Behind the battery of a small indoor robot stands a cross wall that ties floor, side walls, rear shelf and hatch together. Heights are from the ground, y from the centre line; all neighbouring sheets are 5 mm thick.

- Floor, top at 28: slots 30.5 mm long at y = ±40, 4.5 mm holes at y = ±82.
- Side walls, inner faces y = ±173: slots 20.5 mm long at heights 48 and 108, a 4.5 mm hole at 78.
- Hatch, underside at 130: M4 screws from above at y = ±157. It carries a 2.3 kg laptop.
- Shelf behind, from 85 to 90: 30 mm tabs at y = ±40, which push up with as much as 60 N from the caster.
- Battery, 2.5 kg, against the front face: 151 mm wide, top at 122.

Leads up to 4 mm thick, some with plugs, must cross above the shelf beside the battery. Five a year.

Its neighbours meet it at edges, through slots or, like the battery, flat against its face, so a flat sheet does the whole job: 5 mm ABS, laser-cut, 346 mm wide and 102 mm high without its tabs, 356 x 107 mm with them.

It stands on the floor with two 30 mm tabs through it, and two 20 mm tabs enter each side wall. Seven-millimetre M4 nuts sit in T-shaped slots: two at the bottom, one at each end and two at the top for the hatch's screws. The top edge props the hatch across its full width under the laptop.

The shelf's tabs enter two slots of 30.5 x 5.5 mm, so the caster's push bears on the sheet and not on a screw.

For the leads there is a window on each side, 64 mm wide and 26 mm high, from y = 78 to 142. It starts 2.5 mm outside the battery and 7 mm above the shelf, and a plug passes through it. Corners of 6 mm radius keep cracks from starting. The sheet behind the battery stays whole apart from the two shelf slots.

CAD program (CadQuery, mm):

```python
"""Battery bulkhead, drawn lying flat: x is the height from the ground, y runs from the centre line, and z = 0 is the front face, against the battery."""

import cadquery as cq

SHEET = 5
TAB_PLAY = 0.5
DECK_Z = 130
HULL_HALF = 173
DECK_TAB = 30
FLOOR_TAB_Y, FLOOR_BOLT_Y = 40, 82
NUT_DEPTH, BOLT_DEPTH = 6, 13  # T-slots for M4, each nut held in by a dab of epoxy
FLOOR_Z, SHELF_Z = 23, 85
FLOOR_TOP = FLOOR_Z + SHEET
HULL_TABS = [(48, 20), (108, 20)]
HULL_BOLT = 78
HATCH_BOLT_Y = 157


def t_slot(x, y, angle):
    """Slot for an M4 screw and its nut, running into the sheet from (x, y) on its edge at an angle."""
    screw = cq.Workplane("XY").box(BOLT_DEPTH, 4.4, SHEET, centered=(False, True, False))
    nut = cq.Workplane("XY").box(3.5, 7.2, SHEET, centered=(False, True, False)).translate((NUT_DEPTH, 0, 0))
    return screw.union(nut).rotate((0, 0, 0), (0, 0, 1), angle).translate((x, y, 0))


bulkhead = (
    cq.Workplane("XY")
    .center((FLOOR_TOP + DECK_Z) / 2, 0)
    .rect(DECK_Z - FLOOR_TOP, 2 * HULL_HALF)
    .extrude(SHEET)
)
for middle, width in HULL_TABS:
    bulkhead = bulkhead.union(
        cq.Workplane("XY").center(middle, 0).rect(width, 2 * (HULL_HALF + SHEET)).extrude(SHEET)
    )
bulkhead = bulkhead.union(
    cq.Workplane("XY")
    .pushPoints([(FLOOR_TOP, -FLOOR_TAB_Y), (FLOOR_TOP, FLOOR_TAB_Y)])
    .rect(2 * SHEET, DECK_TAB)
    .extrude(SHEET)
)

for side in (-1, 1):
    bulkhead = (
        bulkhead
        .cut(t_slot(HULL_BOLT, side * HULL_HALF, -90 * side))
        .cut(t_slot(FLOOR_TOP, side * FLOOR_BOLT_Y, 0))
        .cut(t_slot(DECK_Z, side * HATCH_BOLT_Y, 180))
    )
    # cable ways
    cable_way = (
        cq.Workplane("XY")
        .center((97 + 123) / 2, side * (78 + 142) / 2)
        .rect(123 - 97, 142 - 78)
        .extrude(SHEET)
        .edges("|Z")
        .fillet(6)
    )
    tab_slot = (
        cq.Workplane("XY")
        .center(SHELF_Z + SHEET / 2, side * FLOOR_TAB_Y)
        .rect(SHEET + TAB_PLAY, DECK_TAB + TAB_PLAY)
        .extrude(SHEET)
    )
    bulkhead = bulkhead.cut(cable_way).cut(tab_slot)

result = bulkhead
```
